At the far end of a table's belt drive, a toothed pulley turns on this axle, which overhangs from one bearing cartridge. Take the end of the cartridge's inner ring on the pulley's side as zero. The ring has a 20 mm bore and runs back 56 mm; the axle is put in from that far end and must turn with the ring. The pulley, bored 20 mm with a keyway 6 mm wide, sits from 0 to 41 mm on the other side, with its belt's middle at 26.5 mm. A set screw in its hub, 6 mm from the ring, must bear on the key. The belt's two strands together pull 2.4 kN in normal running and 3.6 kN in an emergency stop. Thirty are needed a year.

The axle turns under a sideways belt pull, so bending decides it. I turn it from C45 bar, on a centre, so that both seats run true to each other.

The pulley's end must pass through the ring first. It is therefore 19.98 mm, a sliding fit, and the bearing seat behind it is 20.02 mm, a press fit. A collar of 26 mm, 4 mm thick, meets the ring's far end and sets the depth.

The keyway takes a 6 x 6 x 32 key and starts 2 mm from the ring, which puts the key under the set screw. That is also the weakest section. With the keyway its modulus is about 640 mm³, and 3,600 N x 24.5 mm gives 138 MPa, less than half of C45's yield. Normal running gives 92 MPa. As the axle turns, this stress reverses at every turn, so fatigue decides, not yield. C45 bears about 290 MPa in reversed bending. The keyway's end halves that, and size and the turned surface take a fifth of the rest, which leaves about 116 MPa. Normal running therefore holds, with only a quarter in hand. An emergency stop goes above 116 MPa, but it is rare and over within one turn. The surface is blackened, which hardly changes the fits.

The part in build123d (millimetres):

```python
"""Idler axle. The brief's zero, the ring's end on the pulley's side, is at z = -48 here, and the pulley lies toward -z."""

from functools import cache
from build123d import *

CUT = Mode.SUBTRACT
UP = Rot(0, 0, 0)
DOWN = Rot(180, 0, 0)
RIGHT = Rot(0, 90, 0)
KEYS = {10: (3, 1.8, 1.4), 20: (6, 3.5, 2.8)}  # DIN 6885, by shaft: width, depth in the shaft, depth in the hub
KEY_L = 32
LEAD_IN = 0.5
LEG_D = 140
GIRDER = 120
WELL = LEG_D + GIRDER
HUB = 12
DRIVE_D = 20
LARGE_BELT = 25
PULLEY_RIM = 4  # a pulley is so much wider than its belt
END_BLOCK_D = 46
CARTRIDGE_FLANGE = 8
SHUTTLE_BELT_Y = WELL + 2 + HUB + (LARGE_BELT + PULLEY_RIM) / 2
MOTOR_BELT_Y = SHUTTLE_BELT_Y + LARGE_BELT + PULLEY_RIM + 2
AXLE_PULLEYS = [Pos(0, 0, WELL - END_BLOCK_D - y) * way for y, way in ((SHUTTLE_BELT_Y, UP), (MOTOR_BELT_Y, DOWN))]


def outline(plane, corners):
    """A sketch through corners (u, v), or (u, v, radius) where one is rounded."""
    points = [corner[:2] for corner in corners]
    if sum(a[0] * b[1] - b[0] * a[1] for a, b in zip(points, points[1:] + points[:1])) < 0:
        points.reverse()
    with BuildSketch(plane) as sketch:
        Polygon(*points, align=None)
        for u, v, radius in (corner for corner in corners if len(corner) > 2):
            fillet(sketch.vertices().sort_by_distance((u, v, 0))[0], radius)
    return sketch.sketch


def turned(*corners):
    """Revolves corners (diameter, z) about the z axis."""
    revolve(outline(Plane.XZ, [(d / 2, *rest) for d, *rest in corners]), Axis.Z)


def parallel_key(d, length, place=UP, mode=Mode.ADD):
    """A key DIN 6885 A, or its keyway, on the +x side of a shaft along z."""
    width, depth = KEYS[d][:2]
    with BuildSketch(Plane(place * Pos(d / 2 - depth, 0, 0) * RIGHT)) as sketch:
        SlotOverall(length, width)
    extrude(sketch.sketch, width, mode=mode)


def key_in(belt):
    """The middle of a pulley's key."""
    return Pos(0, 0, (belt + PULLEY_RIM) / 2 + HUB - 2 - KEY_L / 2)


def axle(end, *pulleys):
    """A pulley's axle: the bearing seat is m6, the pulley's seat g6."""
    with BuildPart() as part:
        slip, tight, step = DRIVE_D - 0.02, DRIVE_D + 0.02, -END_BLOCK_D - 2
        turned((0, end), (slip - 2 * LEAD_IN, end), (slip, end + LEAD_IN), (slip, step), (tight, step + 1), (tight, CARTRIDGE_FLANGE), (26, CARTRIDGE_FLANGE), (26, CARTRIDGE_FLANGE + 3.5), (25, CARTRIDGE_FLANGE + 4), (0, CARTRIDGE_FLANGE + 4))
        for place in pulleys:
            parallel_key(DRIVE_D, KEY_L, place * key_in(LARGE_BELT), CUT)
    return part.part


@cache
def make_idler_axle():
    return axle(WELL - END_BLOCK_D - SHUTTLE_BELT_Y - (LARGE_BELT + PULLEY_RIM) / 2, AXLE_PULLEYS[0])


result = make_idler_axle()
```
